A turbomolecular pump hangs from its chamber by this part, in any attitude, and draws all its gas through it. Depths are below the sealing face.

- Chamber: JIS VG200, 300 mm across, 16 mm thick, eight 15 mm holes on 270 mm, the first at 22.5°; groove 225 to 241 mm for a 6 mm O-ring.
- Protective net: 207 mm across, 0.61 mm thick, four M3 screws on 198 mm from 0°, heads 3 mm high; nothing may stand above the sealing face.
- Rotor: 190 mm across its blades, top at 16 mm.
- Wave spring, 195.4 to 201.4 mm across: pushes up with 620 N on a face at 13 mm.
- Stainless casing tube, 210 mm outside and 202 mm inside: begins at 26 mm, joined permanently and gas-tight.
- Pump mass 36 kg at most; vacuum 1e-7 Pa; baked at 120 °C.
- Yearly need: 400.

The standard fixes the outside of this flange; the work lies inside the O-ring. I turn it from a 304 ring, which welds to the stainless tube and stands the baking.

The throat is 192 mm, 1 mm clear of the blade tips all round, so it hides none of the blades. Below it the bore opens to 202 mm. That leaves a shoulder 5 mm wide and 9 mm thick for the spring to push against.

The net lies in a recess 208 mm across and 4 mm deep. Net and screw heads take 3.61 mm, so they stay below the sealing face. An 8.5 mm land remains between recess and groove. The M3 holes run right through the shoulder, because a blind hole would trap gas and release it slowly into the vacuum.

The groove is 4.5 mm deep, which squeezes the 6 mm cord by 25%. A 10 mm neck with the tube's 4 mm wall moves the butt weld away from the flange and its holes.

The model, in OpenSCAD:

```openscad
// Inlet flange. Heights count up from the underside of its 16 mm plate, so the sealing face is at z = 16 and the neck lies below 0.

$fn = 360;

EDGE = 0.3;  // broken corners of turned pieces
GLAND = [8, 4.5];  // O-ring cord 6: groove width, depth
INLET_D = 300;  // JIS B 2290 VG200
INLET_T = 16;
INLET_HOLE = 15;
INLET_HOLES = [270, 8, 22.5];  // pitch circle, count, first angle
INLET_SEAL = 225;  // inside of the groove
CASING_D = 210;
CASING_BORE = 202;
THROAT_D = 192;
NECK = 10;  // weld neck, which keeps the butt seam away from the holes and corners; polished flush
NET_D = 207;
NET_DEPTH = 4;
NET_HOLE = 3;
NET_HOLES = [198, 4, 0];
SHOULDER_Z = 3;
eps = 0.01;

module circle_of(holes) {
    for (i = [0 : holes[1] - 1])
        rotate([0, 0, holes[2] + i * 360 / holes[1]])
            translate([holes[0] / 2, 0, 0])
                children();
}

// A hole through the flange's plate.
module bore(d) {
    translate([0, 0, -eps])
        cylinder(d = d, h = INLET_T + 2 * eps);
}

// A ring groove in the top face, to be subtracted.
module groove(inside, width, depth) {
    translate([0, 0, INLET_T - depth])
        difference() {
            cylinder(d = inside + 2 * width, h = depth + eps);
            translate([0, 0, -eps])
                cylinder(d = inside, h = depth + 3 * eps);
        }
}

// A flange's chamfered rim.
function rim(d, low, high, edge = 0.8) = [
    [d / 2 - edge, low], [d / 2, low + edge],
    [d / 2, high - edge], [d / 2 - edge, high]
];

// Half section (radius, height), anticlockwise, with its outer corners broken, except at the seam.
net_r = NET_D / 2 + 0.5;
net_z = INLET_T - NET_DEPTH;

INLET_FLANGE = concat(
    [
        [CASING_BORE / 2, -NECK],
        [CASING_D / 2, -NECK],
        [CASING_D / 2, 0]
    ],
    rim(INLET_D, 0, INLET_T),
    [
        [net_r + EDGE, INLET_T],
        [net_r, INLET_T - EDGE],
        [net_r, net_z],
        [THROAT_D / 2 + EDGE, net_z],
        [THROAT_D / 2, net_z - EDGE],
        [THROAT_D / 2, SHOULDER_Z + EDGE],
        [THROAT_D / 2 + EDGE, SHOULDER_Z],
        [CASING_BORE / 2, SHOULDER_Z]
    ]
);

difference() {
    rotate_extrude()
        polygon(INLET_FLANGE);
    groove(INLET_SEAL, GLAND[0], GLAND[1]);
    circle_of(INLET_HOLES)
        bore(INLET_HOLE);
    circle_of(NET_HOLES)  // right through the shoulder, so that they vent
        bore(NET_HOLE);
}
```
